Design the piece that joins a mower's cutting disc to its motor shaft, at 3,200 rpm and up to 0.4 N m, close to wet grass. Heights count up from the end of the 8 mm shaft, which has a flat 3.5 mm from its axis between 4 and 14 mm; the 3 mm thick disc must sit from 0 to 3 mm, with a 16.1 mm centre hole and three 4.5 mm holes on a 32 mm circle for M4 x 10 screws from below. A fixed tube with an 18.2 mm bore starts at 12 mm, the motor's pilot ends at 20 mm, and a cover with a 47 mm hole must pass over the piece after it is fitted.

At 3,200 rpm the disc must run true, so its seat has to be true to the shaft. I turn the hub from 6061-T6 bar and cut bore, pilot and seat in one chucking. Aluminium keeps the spinning mass low and holds an M4 thread well.

The 16 mm pilot is 3 mm long and ends flush with the disc. Above it a flange of 44 mm, small enough for the cover's hole, gives the disc a broad seat. It is 7 mm thick, so the three M4 x 10 screws engage over its full depth.

An M4 set screw enters the flange's side at 6.5 mm and bears on the shaft's flat. As that flat stops 4 mm short of the shaft's end, the hub can't drop off even if the screw loosens slightly. A 17 mm boss rises to 18.5 mm inside the fixed tube. The 0.6 mm gap round it hinders grass from reaching the shaft.

The model, in OpenSCAD:

```openscad
// Cutter hub. The shaft's end, from which the brief counts heights, is at z = 65; z points up.

$fn = 96;

HUB_PCD = 32;
CUTTER_HUB_Z = [65, 68, 75, 83.5];
CUTTER_SHAFT_D = 8;

SET_SCREW_Z = (CUTTER_HUB_Z[1] + CUTTER_HUB_Z[2]) / 2;
HUB_D = [16, 44, 17];  // diameters of the pilot, the flange and the boss that runs in the fixed tube

foot = CUTTER_HUB_Z[0];
seat = CUTTER_HUB_Z[1];
flange = CUTTER_HUB_Z[2];
top = CUTTER_HUB_Z[3];

pilot = HUB_D[0] / 2;
wide = HUB_D[1] / 2;
boss = HUB_D[2] / 2;
shaft = CUTTER_SHAFT_D / 2 + 0.01;

module hub() {
    difference() {
        rotate_extrude()
            polygon([
                [shaft, foot], [pilot - 0.5, foot], [pilot, foot + 0.5], [pilot, seat],
                [wide, seat], [wide, flange], [boss, flange],
                [boss, top - 0.5], [boss - 0.5, top], [shaft, top]
            ]);

        // M4
        for (a = [60, 180, 300])
            rotate([0, 0, a])
                translate([HUB_PCD / 2, 0, seat - 1])
                    cylinder(d = 4, h = flange - seat + 2);

        // M4, for the set screw on the shaft's flat
        translate([0, 0, SET_SCREW_Z])
            rotate([0, 90, 0])
                cylinder(d = 4, h = wide + 1);
    }
}

hub();
```
